- Holds two frame plates of a drone apart along their edges, and lets a tank's screw through.
- Datum: the tank screw's axis.
- It stands between two sheet-metal tabs whose inner faces are 63 mm apart. The tabs are 36 mm long and reach from 22 mm outside the axis to 8 mm inside it.
- An M5 tank screw runs right through on the axis. Tab and plate have 7 mm holes there.
- Tabs and plates also have 3.4 mm holes 14 mm to either side, along the tab.
- The frame must hold together while the tanks are off.
- Load: the tank screw's clamping; the spray and petrol in the full tanks weigh 152 N over ten such places, and the tanks themselves some 20 N more.
- Ten in each aircraft, 2,000 a year.

Since the frame has to stay closed without the tanks, the tank's screw can't be what holds it. Each spacer needs fasteners of its own beside the through hole, at both ends.

That gives a section with three circles in a row: an 11 mm ring with a 7 mm bore for the tank's screw, and a 7 mm lobe 14 mm to either side for an M3 thread. A 2.5 mm web joins them. Wall round bore and threads is 2 mm. The foot is 35 mm long, so it stands wholly on the 36 mm tab, and two screws at each end stop it from turning.

The section is constant, and 2,000 pieces use about 126 m a year, so I have it extruded in 6061 and sawn. Both ends are faced to 63 mm, because this length sets the gap between the plates. The M3 threads are 9 mm deep.

The model, in build123d:

```python
"""Spacer. Two screws at each end hold it, the side panel's tab and the plate together, with or without the tanks"""

from build123d import *

FRAME_H = 65
TANK_HOLE = 7
PANEL_T = 1
SPACER_D, SPACER_WEB, LOBE_D, LOBE_YS, SPACER_THREAD = 11, 2.5, 7, (-14, 14), 9
SPACER_L = FRAME_H - 2 * PANEL_T


def rod(d, start, end, mode=Mode.ADD):
    length = Vector(end) - Vector(start)
    add(Solid.make_cylinder(d / 2, length.length, Plane(start, z_dir=length)), mode=mode)


def bore(d, start, end):
    rod(d, start, end, Mode.SUBTRACT)


def tapped(size, mouth, direction, depth):
    """A blind thread, drilled three pitches deeper."""
    mouth, direction = Vector(mouth), Vector(direction)
    bore(size, mouth, mouth + direction * depth)
    bore(size - PITCH[size], mouth, mouth + direction * (depth + 3 * PITCH[size]))


PITCH = {3: 0.5, 4: 0.7, 5: 0.8}


def spacer_section():
    """A ring for the tank's screw, between two lobes for the frame's own."""
    with BuildSketch() as section:
        Circle(SPACER_D / 2)
        Rectangle(SPACER_WEB, LOBE_YS[1] - LOBE_YS[0])
        with Locations(*[(0, y) for y in LOBE_YS]):
            Circle(LOBE_D / 2)
        fillet([v for v in section.vertices() if abs(abs(v.X) - SPACER_WEB / 2) < 0.01], 1)
        Circle(TANK_HOLE / 2, mode=Mode.SUBTRACT)
    return section.sketch


with BuildPart() as spacer:
    extrude(spacer_section(), SPACER_L)
    for y in LOBE_YS:
        tapped(3, (0, y, 0), (0, 0, 1), SPACER_THREAD)
        tapped(3, (0, y, SPACER_L), (0, 0, -1), SPACER_THREAD)

result = spacer.part
```
